- Carries three circuit boards above the inverter of a mobile robot, to save floor area.
- Datum: the inverter's centre on the floor plate. It is 108 mm (x) × 210 mm (y) × 55 mm high, has cooling ribs on top, and its leads leave at both y ends.
- M4 threads in the plate: x = ±69, y = ±80.
- Boards: one of 100 × 90 mm at the centre, holes on 90 × 80; two of 96 × 50 mm at y = ±74, holes on 86 × 40. They stand on pressed-in M3 standoffs that need 4.2 mm holes.
- Room: 160 mm in x and 216 mm in y. The deck is 134 mm above the plate, and plugs go in from above.
- Load: under 1 kg. Warm air from the inverter.
- 20 a year.

The tray is a bridge over a warm box, so I fold it as a top hat with both ends open. Air and leads pass out freely there. It is laser cut from 1.52 mm aluminium, which is light, takes pressed standoffs and needs no coating indoors.

Inside it is 116 mm wide and 64 mm high, which leaves 4 mm beside the inverter and 9 mm over its ribs. The depth of 204 mm holds the row of boards, 198 mm long, and still ends short of the inverter's leads.

The feet turn outward to 154 mm overall, with 4.5 mm holes above the plate's threads. Twelve 4.2 mm holes in the top take the standoffs. All the holes are cut in the flat blank, so the boards' spacing doesn't depend on the folds.

About 68 mm remains between the tray's top and the deck for boards and plugs.

CAD program (OpenSCAD, mm):

```openscad
// Board tray.

$fn = 96;

SHEET_T = 1.52;
CLEAR_M4 = 4.5;  // clearance hole
CLINCH_M3 = 4.2;  // clinch nut: hole
// the board tray over the inverter
SHELF_HAT = [116, 64, 154, 204];  // width, height, length over the flanges, depth
SHELF_SCREWS = [138, 160];
CONTROL = [100, 90];
DRIVER = [96, 50];
BOARD_EDGE = 5;
DRIVER_Y = 74;

function arc(centre, r, from, to) =
    let (steps = $fn / 4)
    [for (i = [0 : steps])
        let (a = from + (to - from) * i / steps)
        centre + r * [cos(a), sin(a)]];

module grid(dx, dy) {
    for (x = dx == 0 ? [0] : [-dx / 2, dx / 2], y = [-dy / 2, dy / 2])
        translate([x, y, 0]) children();
}

module board_holes(size) {
    grid(size[0] - 2 * BOARD_EDGE, size[1] - 2 * BOARD_EDGE) children();
}

// Sheet of thickness t, bent at an inside radius of t.
module hat_section(hat, t) {
    width = hat[0];
    height = hat[1];
    length = hat[2];
    top = [width / 2 - t, height - t];
    foot = [width / 2 + 2 * t, 2 * t];

    for (side = [0, 1])
        mirror([side, 0])
            polygon(concat(
                [[0, height + t]],
                arc(top, 2 * t, 90, 0),
                arc(foot, t, 180, 270),
                [[length / 2, t], [length / 2, 0]],
                arc(foot, 2 * t, 270, 180),
                arc(top, t, 0, 90),
                [[0, height]]
            ));
}

// Hole right through the part.
module drill(d) {
    cylinder(d = d, h = 400, center = true);
}

module tray() {
    difference() {
        rotate([90, 0, 0])
            linear_extrude(height = SHELF_HAT[3], center = true)
                hat_section(SHELF_HAT, SHEET_T);

        grid(SHELF_SCREWS[0], SHELF_SCREWS[1]) drill(CLEAR_M4);

        // standoffs of the control board and of the two drivers
        board_holes(CONTROL) drill(CLINCH_M3);
        grid(0, 2 * DRIVER_Y) board_holes(DRIVER) drill(CLINCH_M3);
    }
}

tray();
```
